The rear roller of a treadmill turns on a fixed axle, which also serves to tension and steer the belt. x is measured from the machine's middle.

- Two 6202 bearings (15 x 35 x 11 mm) sit in the roller with their outer faces at x ±290. The left one must locate the roller; the right one needs at least 1 mm of freedom either way.
- The axle's ends slide fore and aft in slots 15.2 mm wide, in brackets at x 324 to 330 on both sides. The slots carry the weight.
- An M6 screw on each side, at x ±311, pulls the axle rearward. Turning one alone must slant it slightly.
- Belt pull on the roller: up to 1.5 kN, shared by both bearings.
- Ends no farther out than x 350.
- Dry indoor air, 30,000 a year.

C45 bar is turned at both ends, cross-drilled and blackened, which is enough protection indoors.

Between the bearings the axle stays 20 mm thick, so each 15 mm seat ends at a shoulder. A groove for a standard circlip closes the seat on the outside. On the left, shoulder and groove hold the bearing without play; on the right they stand 1.2 mm further off on each side, so that bearing floats. For this its inner ring must slide on the axle: the right seat, drawn at a bare 15 mm, is to be turned to g6.

Outside the seats the ends are 14.6 mm thick and 672 mm apart overall. They slide in the 15.2 mm slots with 0.6 mm of play, so one screw can pull its end back alone and slant the axle. M6 threads run straight through the ends at x ±311, with the full 14.6 mm of engagement.

Each bearing takes 750 N, 26.5 mm from its screw: 20 Nm, or 60 MPa in the 15 mm seat, far below the yield of C45.

The model, in FreeCAD:

```python
"""Idler axle. It lies along z, which is the machine's x; the left end is at negative z."""

import FreeCAD as App
import Part
from FreeCAD import Vector

SIDES = (1, -1)
ROLLER_HALF = 290
BEARING, CIRCLIP, AXLE_D, IDLER_X = (15, 35, 11), (14.3, 1.1), 20, 330  # bearing 6202 and its DIN 471 groove
FLOAT = 1.2  # the left bearing locates a roller; the right one has this much room either way
TENSION_IN = 19

x0, a, b, x1 = -IDLER_X - 6, -ROLLER_HALF, ROLLER_HALF, IDLER_X + 6  # ends of axle and tube
r = BEARING[0] / 2
groove = [(r, -CIRCLIP[1]), (CIRCLIP[0] / 2, -CIRCLIP[1]), (CIRCLIP[0] / 2, 0), (r, 0)]


def journal(play):
    return [
        *[(x, z - play) for x, z in ((r - 0.2, -5), (r, -4), *groove)],
        (r, BEARING[2] + play),
        (AXLE_D / 2, BEARING[2] + play),
    ]


def half(end, seat, way, play):
    return [
        (0, end),
        (r - 0.7, end),
        (r - 0.2, end + way * 0.5),
        *[(x, seat + way * z) for x, z in journal(play)],
    ]


points = [Vector(x, 0, z) for x, z in half(x0, a, 1, 0) + half(x1, b, -1, FLOAT)[::-1]]
profile = Part.Face(Part.makePolygon(points + points[:1]))
axle = profile.revolve(Vector(0, 0, 0), Vector(0, 0, 1), 360)
holes = [
    Part.makeCylinder(6 / 2, 2 * AXLE_D, Vector(0, -AXLE_D, s * (x1 - 6 - TENSION_IN)), Vector(0, 1, 0))
    for s in SIDES
]

result = axle.cut(holes)
Part.show(result)
```
